This is the lifting arm of a classroom robot's gripper. It swings from 8° down to 45° up around a sensor housing. Datum: middle of the lift axis; x forward, y left, z up; mm.
- Left, drive: servo horn 1.5 thick, outer face y 37.2, 6.8 hub, tip hole 14 from the axis. Stall torque 0.16 N·m.
- Right, pivot: 3.96 shoulder, y −32.9 to −37.9, in a boss that ends at y −33.4.
- Housing between: sides at y ±29.2; round front columns, radius 4.7 about (19.5, ±26.9), reach y ±31.6; forward to x 25.5.
- Grip servo: shaft down at (47.3, −12.2); body 12.2 by 22.5, centred at y −7.05; flange face z 5; 2 mm screws at y 6.85 and −20.95.
- Second finger: turns below on an M3 shoulder screw at (47.3, 9.8), seating face z −5.2.
- Load: 20 g at x 98, besides servo and fingers, 17 g.
- 150 needed a year.

A U straddles the housing: two arms 3.5 mm thick and 10 mm high, 67.8 mm apart inside, joined by a front block. In PETG, printed on its flat top, the arms bend along the layers. A 40 % fill keeps it light.

The horn drives only the left arm, which therefore takes all the torque. A 2 mm raised pad there lets the horn lie sunk in a fitted pocket. Where the hub's opening cuts the arm, 160 N·mm on about 55 mm³ gives 3 MPa at stall. A small boss inside gives the horn's tip screw 4.5 mm of thread.

The right bore is drilled to 4.2 mm. Its play on the shoulder lets the yoke line up with the servo.

The grip servo drops into a notch that is open at the front, with 0.35 mm of play. Behind it, 4.4 mm of plastic joins the block's two ends. The second finger's screw seats on a flanged brass insert that stands 0.2 mm proud, so the finger runs on brass and not on the print.

The model, in build123d:

```python
"""Yoke."""

from math import sqrt
from build123d import *

SIDES = (1, -1)  # left, right
PILOT = 1.6
INSERT_D = 4
COLLAR_T = 0.5
COLLAR_SEAT_D = 5.8
LIFT_BORE = 4.2
LEAD_IN = 0.3
SERVO_L = 22.5
SERVO_W = 12.2
SERVO_FRONT = 4.1
FLANGE_PITCH = 27.8
TOWER_H = 4
SPLINE_L = 3.3
SERVO_PLAY = 0.35
SERVO_MID = (SERVO_L - SERVO_W) / 2
FLANGE_HOLES = [SERVO_MID + s * FLANGE_PITCH / 2 for s in SIDES]
SPLINE_END = SERVO_FRONT + TOWER_H + SPLINE_L
HORN_HUB_D = 6.8
HORN_SOCKET = 2.8
HORN_H = 4.6
HORN_T = 1.5
HORN_ROOT_W = 5.6
HORN_TIP_W = 4.4
HORN_PLAY = 0.2
LIFT_HORN_L = 14
HORN_FACE = SPLINE_END - HORN_SOCKET + HORN_H
HOOD_INNER = 24
PIVOT_BOSS_D = 9.6
YOKE_HALF, YOKE_T, YOKE_H, YOKE_REACH, YOKE_CHAMFER = 37.4, 3.5, 10, 39.9, 9
FORK_LEAD_IN = 0.6
HORN_PAD_L, HORN_PAD_RISE, HORN_PAD_EDGE, RECESS_W, RECESS_DEPTH = 15.5, 2, 0.9, 7.2, 2.2
GRIP_X, GRIP_Y = 47.3, -1.2  # middle between the finger pivots
BLOCK_W, BLOCK_HALF, SPARE_HOLE_D, PIVOT_VENT_D = 10, 20, 6, 1.6
FLANGE_PILOT_DEPTH, FOLLOWER_INSERT_HOLE, COLLAR_PROUD = 5.3, 4.5, 0.2
HORN_BOSS_D, HORN_BOSS_H = 5, 2.7  # inside the left arm
MODULE = 1
TEETH = 22
PITCH_R = MODULE * TEETH / 2
DRIVEN_Y, FOLLOWER_Y = GRIP_Y - PITCH_R, GRIP_Y + PITCH_R
ON_BASE = (Align.CENTER, Align.CENTER, Align.MIN)
ABOVE = [0, 0, 1]
BELOW = [0, 0, -1]
LEFT = [0, 1, 0]
RIGHT = [0, -1, 0]


def side_plane(y):
    """Sketch plane at y whose axes are x and z; it extrudes toward -y."""
    return Plane.XZ.offset(-y)


def block(xs, ys, zs, mode=Mode.ADD):
    with Locations((min(xs), min(ys), min(zs))):
        Box(abs(xs[1] - xs[0]), abs(ys[1] - ys[0]), abs(zs[1] - zs[0]), align=Align.MIN, mode=mode)


def rods(spots, d, z0, z1, mode=Mode.ADD):
    """Upright cylinders from z0 to z1."""
    with Locations(*[(x, y, min(z0, z1)) for x, y in spots]):
        Cylinder(d / 2, abs(z1 - z0), align=ON_BASE, mode=mode)


def cross_rods(spots, d, y0, y1, mode=Mode.ADD):
    """Cylinders along y from y0 to y1, at places (x, z)."""
    with Locations(*[(x, (y0 + y1) / 2, z) for x, z in spots]):
        Cylinder(d / 2, abs(y1 - y0), rotation=(90, 0, 0), mode=mode)


def bores(mouths, way, d, depth):
    """Holes with a lead-in, from the places (x, y, z) along way."""
    with Locations(*[Plane(at, z_dir=way) for at in mouths]):
        Cylinder(d / 2, depth, align=ON_BASE, mode=Mode.SUBTRACT)
        Cone(d / 2 + LEAD_IN, d / 2, LEAD_IN, align=ON_BASE, mode=Mode.SUBTRACT)


def collar_seat(face, way, sunk, depth):
    """The hole for a flanged insert; its flange stops on a step that lies sunk under the face."""
    mouth = Plane(face, z_dir=way)
    with Locations(mouth):
        Cylinder(COLLAR_SEAT_D / 2, sunk, align=ON_BASE, mode=Mode.SUBTRACT)
    bores([mouth.offset(sunk).origin], way, INSERT_D, depth - sunk)


def blend_ring(root, way, d, r):
    """The hollow blend of radius r round the root of a boss."""
    with BuildPart() as ring:
        with BuildSketch(Plane.XZ):
            Rectangle(d / 2 + r, r, align=Align.MIN)
            with Locations((d / 2 + r, r)):
                Circle(r, mode=Mode.SUBTRACT)
        revolve(axis=Axis.Z)
    return Plane(root, z_dir=way) * ring.part


def horn_arm(length, play=0):
    """A horn's tapered arm along +x."""
    with BuildSketch() as arm:
        Polygon((0, -HORN_ROOT_W / 2 - play), (length, -HORN_TIP_W / 2 - play), (length, HORN_TIP_W / 2 + play), (0, HORN_ROOT_W / 2 + play), align=None)
        with Locations((length, 0)):
            Circle(HORN_TIP_W / 2 + play)
    return arm.sketch


def horn_outline(length, play=0):
    """A single-arm horn along +x."""
    with BuildSketch() as outline:
        Circle(HORN_HUB_D / 2 + play)
        add(horn_arm(length, play))
    return outline.sketch


top, inner = YOKE_H / 2, YOKE_HALF - YOKE_T
inner_chamfer = YOKE_CHAMFER - YOKE_T * (2 - sqrt(2))
pad_face, horn_seat = YOKE_HALF + HORN_PAD_RISE, HOOD_INNER + HORN_FACE - HORN_T
notch = (GRIP_X - SERVO_W / 2 - SERVO_PLAY, DRIVEN_Y + SERVO_MID)
left = [(0, YOKE_HALF), (YOKE_REACH - YOKE_CHAMFER, YOKE_HALF), (YOKE_REACH, YOKE_HALF - YOKE_CHAMFER)]
left_inside = [(0, inner), (YOKE_REACH - YOKE_T - inner_chamfer, inner), (YOKE_REACH - YOKE_T, inner - inner_chamfer)]
with BuildPart() as nose:  # the pad's blend into the arm
    add(blend_ring((HORN_PAD_L, YOKE_HALF, 0), LEFT, YOKE_H, HORN_PAD_EDGE))
    block((HORN_PAD_L, YOKE_REACH), (0, pad_face), (-top, top), Mode.INTERSECT)
with BuildPart() as yoke:
    # the U and its front block
    with BuildSketch(Plane.XY.offset(-top)):
        Polygon(*[(x, -y) for x, y in left], *left[::-1], *left_inside, *[(x, -y) for x, y in left_inside[::-1]], align=None)
        with Locations((GRIP_X, GRIP_Y)):
            SlotCenterToCenter(2 * BLOCK_HALF, BLOCK_W, rotation=90)
            Rectangle(GRIP_X - YOKE_REACH + 1, 2 * BLOCK_HALF + 2, align=(Align.MAX, Align.CENTER))
        with Locations(notch):
            Rectangle(2 * SERVO_W, SERVO_L + 2 * SERVO_PLAY, align=(Align.MIN, Align.CENTER), mode=Mode.SUBTRACT)
    extrude(amount=YOKE_H)
    with BuildSketch(Plane.XY.offset(top)):
        with Locations((notch[0] - LEAD_IN, notch[1])):
            Rectangle(2 * SERVO_W, SERVO_L + 2 * (SERVO_PLAY + LEAD_IN), align=(Align.MIN, Align.CENTER))
    extrude(amount=LEAD_IN, dir=BELOW, taper=45, mode=Mode.SUBTRACT)
    for s in SIDES:
        cross_rods([(0, 0)], YOKE_H, s * inner, s * YOKE_HALF)
    # the fork's lead-in, where it comes down over the housing's pivot boss
    with BuildSketch(Plane.YZ):
        with Locations((0, -top)):
            Trapezoid(2 * (inner + FORK_LEAD_IN), FORK_LEAD_IN, 45, align=(Align.CENTER, Align.MIN))
    extrude(amount=PIVOT_BOSS_D / 2, both=True, mode=Mode.SUBTRACT)
    # left arm: a raised pad with the horn's recess
    with BuildSketch(side_plane(pad_face)):
        SlotCenterPoint((HORN_PAD_L / 2, 0), (0, 0), YOKE_H)
    extrude(amount=HORN_PAD_RISE)
    fillet(yoke.edges().group_by(Axis.Y)[-1], HORN_PAD_EDGE)
    add(nose.part)
    with BuildSketch(side_plane(pad_face)):
        SlotCenterPoint((HORN_PAD_L / 2, 0), (0, 0), RECESS_W)
    extrude(amount=RECESS_DEPTH, mode=Mode.SUBTRACT)
    fillet(yoke.faces().sort_by(Axis.Y)[-1].inner_wires()[0].edges(), LEAD_IN)
    extrude(side_plane(pad_face) * horn_outline(LIFT_HORN_L, HORN_PLAY), pad_face - horn_seat, mode=Mode.SUBTRACT)
    loft([side_plane(pad_face - RECESS_DEPTH - LEAD_IN + lead) * horn_arm(LIFT_HORN_L, HORN_PLAY + lead) for lead in (0, LEAD_IN)], mode=Mode.SUBTRACT)
    cross_rods([(0, 0)], RECESS_W, inner, pad_face, Mode.SUBTRACT)
    block((0, RECESS_W / 2 + 2), (inner, pad_face), (-RECESS_W / 2, RECESS_W / 2), Mode.SUBTRACT)
    cross_rods([(LIFT_HORN_L, 0)], HORN_BOSS_D, inner - HORN_BOSS_H, inner)
    bores([(LIFT_HORN_L, horn_seat, 0)], RIGHT, PILOT, horn_seat - inner + HORN_BOSS_H)
    # right arm: plain pivot; the bore takes the screw's shoulder
    bores([(0, -YOKE_HALF, 0)], LEFT, LIFT_BORE, YOKE_T)
    # block: servo screws, follower pivot, spare hole
    bores([(GRIP_X, DRIVEN_Y + h, top) for h in FLANGE_HOLES], BELOW, PILOT, FLANGE_PILOT_DEPTH)
    collar_seat((GRIP_X, FOLLOWER_Y, -top), ABOVE, COLLAR_T - COLLAR_PROUD, FOLLOWER_INSERT_HOLE)
    rods([(GRIP_X, FOLLOWER_Y)], PIVOT_VENT_D, -top, top, Mode.SUBTRACT)
    rods([(GRIP_X, GRIP_Y + BLOCK_HALF)], SPARE_HOLE_D, -top, top, Mode.SUBTRACT)

result = yoke.part
```
